A picture drum in a toy needs its driven end: gear, bearing and film support together. Datum: the drum's axis and the inner face of its bearing rib; x inward, toward the film.

- The rib is 1.2 mm thick with a 5.25 mm hole, split across the middle. It also takes the end thrust.
- The driving idler has 87 teeth, module 0.8, profile shift −0.35, 62.1 mm away, at x 5.3 to 9.3 mm, and turns at about 7 rpm. The drum should turn at about 9 rpm.
- The rest of the drum is clear ABS. Its three bars, 22.9 mm from the axis and 120 degrees apart, end at x 7 mm, where they are 2 mm thick. They are to be cemented in.
- The film's edge is at x 9 mm. The film wraps to 51 mm inside diameter and needs support there.
- Turning load under 10 mN m.
- 50,000 a year.

The cement joint chooses the material: the bars are ABS, so this is ABS too. A gear would usually ask for something more slippery, but 10 mN m at 27.2 mm radius is under 0.4 N on a tooth, at 9 rpm.

The centre distance and module give 68 teeth. They are 3 mm wide and lie inside the idler's face. Next to them is a parallel land, 51 mm across and 3 mm long, for the edge of the film; the taller teeth beside it stop the film from creeping off.

Three sockets, 4.6 mm outside and nearly 5 mm deep, take the ends of the bars, so the drum stays square while the cement sets.

Toward the rib a hollow cone leads to a 5 mm stub. Its shoulder stops 0.3 mm from the rib and takes the thrust. I core the piece from the film side, which leaves walls of 1.2 to 1.5 mm everywhere but under the teeth. It is injection moulded, with the gate on the end of the stub.

CAD program (CadQuery, mm):

```python
"""Drum gear.

The drum's axis is the x axis. Here x runs outward, against the brief's x: the inner face of the bearing rib is at x = 40.3, and the film lies toward smaller x.
"""

import math
import cadquery as cq

DRAFT = 0.6  # ribs, bosses and bores
SHIFT = 0.35
DRUM_D = 51
DRUM_X = (-37.5, 31.5)
DRUM_WALL = 1.2
DRUM_LAND = 3
DRUM_BARS, BAR_R, BAR_D = 3, 22.9, 3.5
DRUM_RIB_X = 40.9
STUB_D = 5
PICTURE_MODULE = 0.8
DRUM_GEAR = 68
DRUM_GEAR_W = 3


def sin(degrees):
    return math.sin(math.radians(degrees))


def cos(degrees):
    return math.cos(math.radians(degrees))


def tan(degrees):
    return math.tan(math.radians(degrees))


def polar(r, degrees):
    return r * cos(degrees), r * sin(degrees)


def gear_outline(workplane, teeth, module):
    """Involute teeth at 20 degrees, shifted out."""
    pitch = module * teeth / 2
    base, tip, root = pitch * cos(20), pitch + module * (1 + SHIFT), pitch - module * (1.25 - SHIFT)
    involute = lambda angle: math.tan(angle) - angle
    half = lambda r: math.degrees((math.pi / 2 + 2 * SHIFT * tan(20) - 0.06) / teeth + involute(math.radians(20)) - involute(math.acos(base / r)))
    flank = [root, (root + tip) / 2, tip]
    for k in range(teeth):
        at = 360 * k / teeth
        rise, fall = ([polar(r, at + way * half(r)) for r in flank] for way in (-1, 1))
        workplane = workplane.lineTo(*rise[0]) if k else workplane.moveTo(*rise[0])
        workplane = workplane.threePointArc(rise[1], rise[2]).lineTo(*fall[2]).threePointArc(fall[1], fall[0])
    return workplane.close()


def post(at, d, start, end, taper):
    """A round boss or core pin of diameter d at its start."""
    length = abs(end - start)
    way = math.copysign(1, end - start)
    return cq.Solid.makeCone(d / 2, d / 2 - length * tan(taper), length, cq.Vector(start, *at), cq.Vector(way, 0, 0))


def turned(profile):
    """A body of revolution from (radius, distance along the axis) corners."""
    return cq.Workplane("XY").polyline([(x, r) for r, x in profile]).close().revolve(360, (0, 0, 0), (1, 0, 0))


BARS = [polar(BAR_R, 360 * k / DRUM_BARS) for k in range(DRUM_BARS)]
BAR_END = DRUM_X[1] + DRUM_GEAR_W - DRUM_WALL


def drum_gear_room():
    web, shoulder, bore = BAR_END, DRUM_RIB_X - 0.9, DRUM_D / 2 - DRUM_WALL
    return turned([(0, shoulder + 2), (1.2, shoulder + 2), (1.3, shoulder - 1.5), (2.4, shoulder - 1.5), (2.6, web), (bore - 0.1, web), (bore, DRUM_X[1] - DRUM_LAND), (0, DRUM_X[1] - DRUM_LAND)])


land, face, shoulder = DRUM_X[1] - DRUM_LAND, DRUM_X[1] + DRUM_GEAR_W, DRUM_RIB_X - 0.9
gear = gear_outline(cq.Workplane("YZ", origin=(DRUM_X[1], 0, 0)), DRUM_GEAR, PICTURE_MODULE).extrude(DRUM_GEAR_W)
gear = gear.union(cq.Workplane("YZ", origin=(land, 0, 0)).circle(DRUM_D / 2).extrude(DRUM_LAND))
gear = gear.union(turned([(0, face), (4, face), (3.8, shoulder), (STUB_D / 2, shoulder), (STUB_D / 2, shoulder + 2.8), (STUB_D / 2 - 0.4, shoulder + 3.2), (0, shoulder + 3.2)]))
gear = gear.cut(drum_gear_room())

bore_d = BAR_D + 0.08 - 2 * (land - DRUM_X[0] - DRUM_WALL) * tan(DRAFT)
lead = 0.3
for at in BARS:
    gear = gear.union(post(at, 4.6, BAR_END, land, DRAFT))
    gear = gear.cut(post(at, bore_d, land, BAR_END, DRAFT))
    gear = gear.cut(post(at, bore_d + 2 * lead, land, land + lead + 0.1, 45))

result = gear
```
